A transformer cooler has 19 upright panels, one behind the other at 45 mm, hung between an upper and a lower pipe. Their long edges are free and would drift and rattle with the core's hum. I want a tie across these edges, at three heights on both sides of the cooler: at the middle, and 600 above and below it.

Count from the innermost panel: the outermost is at 810. An edge is two joined sheets, 2.4 thick together, and runs straight for 628 mm above and below the middle. The next cooler's panels begin 75 mm away and carry ties too.

Air must keep flowing in between the panels from the sides. A filled panel weighs about 16 kg by estimate, so 1 g in transport pushes it with 160 N. The coolers stand in the rain. We use 36 ties on each transformer, 7,200 a year.

The tie has to fix the spacing of 19 thin edges and leave most of the air's way open. A plain flat bar does that: S235, 45 x 4, sawn to 845 and welded to each panel's edge. With no holes or bends, 7,200 a year need only a saw. Bare S235 would rust in the rain, so the ties are painted with the cooler once they are welded on.

The length takes in all 19 panels. It ends 5.5 mm beyond the outermost and 29.5 mm beyond the innermost.

The width is limited at the top and bottom ties, where the straight edge ends 28 mm from the tie's centre. Half of 45 stays 5.5 mm inside that. Three ties then cover 135 of 1256 mm of edge, 11%, and the rest stays open to the air.

At 4 mm thick, the ties of two neighbouring coolers still leave about 67 mm between them. The load is small: if six ties carried the push of all 19 panels, each would see 19 × 160 / 6 / (45 × 4) = 2.8 MPa. So 45 isn't the least width that would hold: a bar of 20 x 4 would see 6.3 MPa and cover 60 of 1256 mm, 5%. It is the one to take if the coolers need more air.

The model, in OpenSCAD:

```openscad
// Radiator strap: the tie, lying flat. The origin is at its middle, 393 mm out from the innermost panel;
// x points toward the outermost panel, and the panels' edges lie against the face at z = 0.

$fn = 96;

STRAP_L = 845;
STRAP_W = 45;
STRAP_T = 4;

translate([-STRAP_L / 2, -STRAP_W / 2, 0])
    cube([STRAP_L, STRAP_W, STRAP_T]);
```
